- Warm surface on which an operator fills 50 x 37 mm moulds with molten wax from a nozzle. Spilt wax must drain off it.
- Datum: the bench, straight below the nozzle; x sideways, y towards the operator, z up, in mm.
- Working surface at z 88. Four posts with M4 studs 6 long end at z 76.9, at x ±238, y -7 and 69.
- The housing's opening spans x ±261.5, y -30.5 to 92.5. From its front a cold tongue, x ±69.5, reaches back to y 52.5. Sealant fills the gap.
- Two waste drawers lie below, open from x 83 to 225 on each side, y -27 to 131.
- Drain tubes of 6.35 outside and 3.95 bore are glued in from below.
- A 180 W heater mat, 450 x 62, is bonded underneath, centred at y 15. It runs on 120 V mains, so an M4 earth stud is welded on underneath, at x 50, y -23.
- 50 to 75 °C, even; 50 N from hands; scraped clean daily. 2,000 a year.

Even warmth and drainage decide this part. It is milled from 6061 aluminium, 520 x 120 x 11.1 mm. A 142 x 40 mm notch clears the cold tongue.

- **Heat:** the front edge lies 45 mm beyond the mat. At a loss of about 500 W/m², with 8.6 mm of metal under the grooves, it is 500 x 0.045² / (2 x 167 x 0.0086) = 0.4 K cooler.
- **Grooves:** 4.76 mm wide and 2.5 mm deep. One runs round the plate 10 mm inside its edge and catches wax before the seam. Four cross grooves lie 11 mm apart near the nozzle, so a mould stands on 6.2 mm lands above the spill. A 14 mm wide sump lies under the nozzle.
- **Drains:** eight 4 mm holes in the grooves, all over the drawers. Seats for the tubes, 6.4 mm wide and 6 mm deep, leave 2.6 mm below the groove.
- **Threads:** blind, with 2.7 mm of metal above, so wax can't leak through.

CAD program (build123d, mm):

```python
"""Work plate. z 0 is the bench, as in the brief, but y 0 lies 453 behind the nozzle."""

from build123d import *

CUT = Mode.SUBTRACT
UP = (0, 0, 1)
SIDES = (-1, 1)
BOTTOM = 20
DECK = 88
FRAME_T = 1.9
FLOOR = BOTTOM + FRAME_T
SPACER = 55
LEVEL = FLOOR + SPACER  # underside of the work plate
PLATE_X, PLATE_Y, NOTCH_X, NOTCH_Y, NOTCH_R = 260, (424, 544), 71, 504, 12
GROOVE_W, GROOVE_DEPTH, GROOVE_INSET = 4.763, 2.5, 10
CROSS_X, RIB_Y, SUMP = (105, 148), (450, 461, 472, 483), (14, 445, 489)
DRAINS, DRAIN_D = [(s * x, y) for x in CROSS_X for y in (461, 510) for s in SIDES], 4
SPOUT_SEAT = (6.4, 6)
PLATE_BOLTS = [(s * 238, y) for y in (446, 522) for s in SIDES]


def outline(corners):
    """A closed outline; a third number rounds that corner."""
    with BuildSketch() as sketch:
        Polygon(*[c[:2] for c in corners], align=None)
        for x, y, *r in corners:
            if r:
                fillet(sketch.vertices().sort_by_distance((x, y, 0))[0], r[0])
    return sketch.sketch


def holes(points, d, depth, way=UP):
    add([Solid.make_cylinder(d / 2, depth, Plane(p, z_dir=way)) for p in points], mode=CUT)


def plate_outline(inset=0):
    x, (y0, y1) = PLATE_X - inset, PLATE_Y
    r = 5 if inset > 0 else 1
    half = [(x, y0 + inset, r), (x, y1 - inset, r), (NOTCH_X + inset, y1 - inset, r), (NOTCH_X + inset, NOTCH_Y - inset, NOTCH_R + inset)]
    return outline(half + [(-a, *rest) for a, *rest in half[::-1]])


GROOVES = [((s * x, PLATE_Y[0] + GROOVE_INSET), (s * x, PLATE_Y[1] - GROOVE_INSET)) for x in CROSS_X for s in SIDES]
GROOVES += [((-x, y), (x, y)) for x, y in zip((CROSS_X[0],) * 3 + CROSS_X[1:], RIB_Y)]
TAP_DEPTH = 7


def blind(points, d, pitch, depth, way=UP):
    """Blind tapped holes, drilled two pitches deeper."""
    holes(points, d, depth, way)
    holes(points, d - pitch, depth + 2 * pitch, way)


with BuildPart() as part:
    extrude(Plane.XY.offset(LEVEL) * plate_outline(), DECK - LEVEL)
    with BuildSketch(Plane.XY.offset(DECK)):
        add(offset(plate_outline(GROOVE_INSET), GROOVE_W / 2, mode=Mode.PRIVATE))
        add(offset(plate_outline(GROOVE_INSET), -GROOVE_W / 2, mode=Mode.PRIVATE), mode=CUT)
        for a, b in GROOVES:
            SlotCenterPoint((Vector(a) + b) / 2, b, GROOVE_W)
        with Locations((0, (SUMP[1] + SUMP[2]) / 2)):
            RectangleRounded(SUMP[0], SUMP[2] - SUMP[1], GROOVE_W / 2)
    extrude(amount=-GROOVE_DEPTH, mode=CUT)
    holes([(x, y, LEVEL) for x, y in DRAINS], DRAIN_D, DECK - LEVEL)
    holes([(x, y, LEVEL) for x, y in DRAINS], *SPOUT_SEAT)
    blind([(x, y, LEVEL) for x, y in PLATE_BOLTS], 4, 0.7, TAP_DEPTH)

result = part.part
```
